- Sets the highest level that a small disinfectant bath in a mobile sprayer can reach, and drains the bath when it is pulled out by hand.
- Datum: the bath's floor.
- The liquid is normally held at 31 mm. The float that holds it is 193 mm away sideways, and the robot crosses 1:12 slopes. A hard stop raises a wave of about 19 mm.
- An air duct beside it opens at 72 mm; liquid in there would reach the blower.
- The tank's underside is 73 mm up.
- Foot: a socket, 22 mm wide and 10 mm deep, with a rubber sleeve for a 16 mm pipe.
- If the feed valve sticks open, about 2 L/min must get away.
- Yearly need: 1,000.

The rim has to lie above a normal wave and below the air duct. A slope lifts the liquid 193 / 12 = 16 mm, a hard stop 19 mm, so to 50 mm; both at once spill a little. The duct opens at 72 mm. I put the rim at 61 mm, 11 mm from either.

With the 10 mm that stands in the socket, the pipe is 71 mm long. It needs no form but its length, so it is sawn from 16 mm PVC tube with a 1.5 mm wall. PVC stands the disinfectant.

The bore is 13 mm, so the rim is 41 mm long inside. As a weir it would pass 2 L/min at a head of about 6 mm (Q = 1.8 × L × h^1.5), but that is nearly half the bore, and the mouth drowns. As an orifice of 133 mm² it needs about 9 mm (Q = 0.6 × A × √(2 × g × h)), so the liquid rises to 70 mm. That leaves 2 mm to the duct while the robot stands level. The wave of a hard stop would then go over the duct's edge. So would the liquid on a 1:12 slope toward the duct, which is 90 mm to the side of the pipe: 90 / 12 = 7.5 mm. Nobody rides along to see that the valve sticks, but the pipe drains into a catch tank with a level sensor. When that trips, the controller must bring the robot gently to a stop on level ground. It trips at 0.5 L, which takes 15 s at 2 L/min; until then a hard stop or such a slope can still wet the blower. The plain outside slides in the rubber sleeve, and so a hand can pull the pipe to drain the bath.

CAD program (CadQuery, mm):

```python
"""Overflow pipe. It stands on z = 0, the socket's floor, 10 mm below the bath's floor; the heights in the constants count from the tank's underside."""

import cadquery as cq

WELL_FLOOR = -73
BATH_Z, FREEBOARD = -42, 30  # the liquid's normal level, and the rim's height over it; the liquid reaches the rim at a sideways tilt of 8.8 degrees
OVERFLOW = (16, 1.5)
OVERFLOW_TOP = BATH_Z + FREEBOARD
OVERFLOW_DEPTH = 10

d, wall = OVERFLOW

result = (
    cq.Workplane("XY")
    .circle(d / 2)
    .circle(d / 2 - wall)
    .extrude(OVERFLOW_TOP - WELL_FLOOR + OVERFLOW_DEPTH)
)
```
